Rollers and pivot blocks of a scissor lift turn slowly on smooth steel pins of 59.92 mm diameter, and each housing, 60 mm wide with a 70 H7 bore, takes one of these bearings from either side. The pin can carry 30 kN, shared by the two, with some side thrust; the fixed face next to the housing is 5 mm away, and grease arrives from a hole in the pin at the housing's middle. The fitted bore should be 60 H8, and 96 are needed a year.

Slow turning under load with grease suits phosphor bronze. I turn the bush from cast bronze tube, which wastes less than solid bar.

Each bush enters the housing by 27 mm. Two leave a 6 mm gap in the middle, where the grease arrives and spreads all round. At 15 kN, the pressure is 15,000 / (60 x 27) = 9.3 MPa, moderate for bronze.

A flange of 84 mm diameter takes the side thrust, so no separate washer is needed on that side. It is 4.5 mm thick, which leaves 0.5 mm of play in the 5 mm gap.

The outside is 70.09 mm for a press fit, with a chamfer to start it. Pressing closes the bore by about 0.08 mm, so I turn it to 60.08 and it needs no reaming afterwards.

The model, in FreeCAD:

```python
"""Axle bush."""

import FreeCAD as App
import Part
from FreeCAD import Vector

AXLE_D = 60
BUSH_WALL = 5
BUSH_FLANGE = 12
BUSH_FLANGE_T = 4.5
BUSH_GAP = 6
BUSH_PRESS, BUSH_CLOSE = 0.09, 0.08  # the bore is turned wider by what it closes when pressed in
ROLLER_W = 60


def turned(profile):
    """A round piece about z, from the corners (radius, z) of its half section."""
    points = [Vector(r, 0, z) for r, z in profile]
    face = Part.Face(Part.makePolygon(points + points[:1]))
    return face.revolve(Vector(0, 0, 0), Vector(0, 0, 1), 360)


def bush_profile(bore, width):
    r, outside, flange, end = (bore + BUSH_CLOSE) / 2, bore / 2 + BUSH_WALL + BUSH_PRESS / 2, bore / 2 + BUSH_FLANGE, (BUSH_GAP - width) / 2
    return [(r + 1, end), (outside - 0.5, end), (outside, end + 1.5), (outside, 0), (flange, 0), (flange, BUSH_FLANGE_T), (r + 1, BUSH_FLANGE_T), (r, BUSH_FLANGE_T - 1), (r, end + 1)]


def make_axle_bush():
    return turned(bush_profile(AXLE_D, ROLLER_W))


result = make_axle_bush()
Part.show(result)
```
